Each wheel arm of a rover swings on a long shoulder screw between two frame tubes. This part anchors the screw's threaded end in one of the thin-walled tubes.

- The tube is 20 mm wide and 30 mm high with 1.5 mm walls, and has an 18.1 mm hole straight through its width, at mid-height.
- The screw has an 8 mm shoulder, 100 mm long, and then 11 mm of M6 thread. It comes from the arm's side. The shoulder's end must stop 7 mm inside the tube's face, where it is tightened.
- Shims 14 mm across, beside the swinging arm, run against this part. It may stand up to 1 mm out of the tube toward them.
- Nothing may stand out on the tube's other side.
- Radial load up to 900 N, close to the tube's face.
- One rover a year with six wheels: six pieces.

A 1.5 mm wall can neither hold an M6 thread nor keep an 8 mm pin straight, so the sleeve spans the whole tube and bears in both walls. It is 18 mm outside, which leaves 0.05 mm all round for adhesive, and 20 mm long, flush with the far face.

From the arm's side an 8 mm seat runs in to 7 mm past the tube's face. The shoulder enters it and carries the radial load: 900 / (8 × 7) = 16 MPa. Behind the seat 13 mm is left for M6, more than the screw's 11 mm. The screw tightens against the step, so it cannot turn with the arm.

A flange 22 mm across and 0.8 mm thick sets the depth when the sleeve is bonded in, and gives the shims a flat face. I turn it from 6061 bar and bore the seat from the flange's side.

CAD program (CadQuery, mm):

```python
"""Tip sleeve. Bonded through a frame tube; the screw's shoulder enters it, and is screwed tight in its M6. z = 0 is the tube's face on the arm's side, and z runs into the tube."""

import cadquery as cq

TUBE = 20
PIN_D = 8
PIVOT_SLEEVE = 18
PIVOT_FLANGE = 22
PIVOT_FLANGE_T = 0.8
PIN_SEAT = 7

sleeve = (
    cq.Workplane("XY", origin=(0, 0, -PIVOT_FLANGE_T))
    .circle(PIVOT_FLANGE / 2)
    .extrude(PIVOT_FLANGE_T)
    .edges("%CIRCLE")
    .chamfer(0.3)
    .faces(">Z")
    .workplane()
    .circle(PIVOT_SLEEVE / 2)
    .extrude(TUBE)
    .faces(">Z")
    .edges()
    .chamfer(0.3)
    .faces("<Z")
    .workplane()
    .cboreHole(6, PIN_D, PIVOT_FLANGE_T + PIN_SEAT)
    .faces("<Z")
    .edges(cq.selectors.RadiusNthSelector(0))
    .chamfer(0.3)
)

result = sleeve
```
